- A watertight tunnel through a plastic hull for the 14 mm rod that ties the hull to the craft's bridge. It also aligns the two hull halves while they are glued.
- Datum: inboard skin, on the rod's axis. The outboard skin's outside is about 144 mm away.
- Both skins are formed ASA, nominally 3 mm but anywhere from 2 to 4, exact only outside, with 18 mm holes. They lean to the axis by about 4° inboard and 1° outboard.
- Inboard, a spacer with an 18 mm recess, 4 deep, sits against the skin. Outboard, a flat rubber washer lies on the skin and nothing may stand proud.
- The rod takes its own clamping force. The post carries up to 125 N across its axis.
- Lake water. 24 a year.

I turn it from ASA bar, so it bonds to the skins like one of their own. Each end is a 17.7 mm spigot in an 18 mm hole, which leaves 0.15 mm of glue all round and dowels the halves in line.

The body is 28 mm across, so each shoulder is about 5 mm wide. Neither is a stop: at 5.4 and 139.4 mm from the datum, both stand clear of a 4 mm skin and its lean, so a thick wall doesn't hold the halves apart.

Shoulders set for 3 mm walls would each lie 1 mm nearer the skin. With the outboard one as the stop, the outboard end would stand about 0.8 mm proud of a 2 mm skin, and two 4 mm skins would hold the halves about 1.4 mm apart. So the post is set from the skin's exact outside: a waxed disc with a 0.4 mm step, taped over the outboard hole, stops it while the glue sets, and glue fills the gap at each shoulder.

Inboard the spigot stands out 2.5 mm and centres the spacer. Outboard, set by that disc, it ends 0.4 mm below the skin, so the rubber washer seals on a flat face. The 14.25 mm bore lets the rod slide through. If a 2 mm outboard skin takes all of the 125 N, the sunk end and its 0.5 mm edge break leave 2 - 0.4 - 0.5 = 1.1 mm of contact, and the bearing stress is 125 / (18 x 1.1) = 6.3 MPa. ASA yields at about 40 MPa.

The part in CadQuery (millimetres):

```python
"""Rear post."""

import math
import cadquery as cq

HULL_X = 360  # centre plane of each hull
WALL_MAX = 4  # the skins are nominally 3, but anywhere from 2 to 4
SIDE_TOP = 250  # height at which the sides stand upright
LINES = [(0, 10, 13), (200, 33, 31), (400, 53, 47), (600, 67, 58), (800, 74, 63), (1000, 71, 60), (1200, 62, 52)]  # y, half breadth at the top, at the keel
BOND = 0.15
BRIDGE_Y = 715
BRIDGE_TOP = 308
BRIDGE_HALF, TOE = 241, 1.9  # half width of the top at mid-length; the folds close in aft with the hulls
SHOULDER = 38
PIN_U, PIN_Z, SPARE_U = 238, 190, -378  # leg bolts from mid-length, their height, the capped third station
POSTS = {0: (20, 13, 9), -1: (28, 18, 14.25), 1: (28, 18, 14.25)}  # spare, front, rear: diameter, hole in the skins, bore
POST_REACH, POST_SUNK, POST_PLAY, POST_BREAK = 2.5, 0.4, 0.3, 0.5
CONE_H = 3.5


def tan(degrees):
    return math.tan(math.radians(degrees))


def breadth(y, z):
    """Half breadth of a hull: a fair curve through LINES, tucked in toward the keel."""
    top, keel = (sum(row[k] * math.prod((y - o[0]) / (row[0] - o[0]) for o in LINES if o is not row) for row in LINES) for k in (1, 2))
    return top - (top - keel) * (1 - z / SIDE_TOP) ** 2


def normal(y, z, hand):
    """Outward normal of a hull's +x (hand 1) or -x side."""
    return cq.Vector(hand, breadth(y - 0.5, z) - breadth(y + 0.5, z), breadth(y, z - 0.5) - breadth(y, z + 0.5)).normalized()


FOLD = cq.Location((BRIDGE_HALF, BRIDGE_Y, BRIDGE_TOP), (0, 0, TOE))  # port fold of the bridge: x outboard, y along the fold
PIN_WAY = cq.Vector(1, tan(TOE), 0).normalized()


def pin(end):
    """On the port side's front (-1) or rear (1) leg bolt, or its spare station (0): the leg's outer face and the hull's inboard and outboard skin."""
    station = cq.Location((SHOULDER, end * PIN_U if end else SPARE_U, PIN_Z - BRIDGE_TOP))
    points = [cq.Vector((FOLD * station).toTuple()[0])]
    for hand in (-1, 1):
        point = points[0]
        for _ in range(5):
            point = point + PIN_WAY * (HULL_X + hand * breadth(point.y, PIN_Z) - point.x)
        points.append(point)
    return points


def lean(end, hand):
    """By how many degrees the inboard (-1) or outboard skin is out of square to a leg bolt."""
    return math.degrees(normal(pin(end)[1 if hand < 0 else 2].y, PIN_Z, hand).getAngle(PIN_WAY * hand))


def seat_height(end):
    """How far the seat of a station's outer washer stands off the skin."""
    return CONE_H if end < 0 else 0


def post_steps(end):
    """A post's inboard end, its two shoulders and its outboard end, from the inboard skin. Both shoulders clear the thickest skin; a disc over the outboard hole is its stop."""
    span, radius = (pin(end)[2] - pin(end)[1]).Length, POSTS[end][0] / 2
    steps = (-POST_REACH if end else POST_SUNK, WALL_MAX + 0.5 + radius * tan(lean(end, -1)), span - WALL_MAX - BOND - radius * tan(lean(end, 1)), span + seat_height(end) - POST_SUNK)
    return [round(z, 1) for z in steps]


end = 1

(d, hole, bore), (start, inner, outer, finish) = POSTS[end], post_steps(end)
r, spigot = bore / 2, (hole - POST_PLAY) / 2

result = (
    cq.Workplane("XZ")
    .polyline([(r + POST_BREAK, start), (spigot - POST_BREAK, start), (spigot, start + POST_BREAK), (spigot, inner), (d / 2, inner), (d / 2, outer), (spigot, outer),
               (spigot, finish - POST_BREAK), (spigot - POST_BREAK, finish), (r + POST_BREAK, finish), (r, finish - POST_BREAK), (r, start + POST_BREAK)])
    .close()
    .revolve(360, (0, 0, 0), (0, 1, 0))
)
```
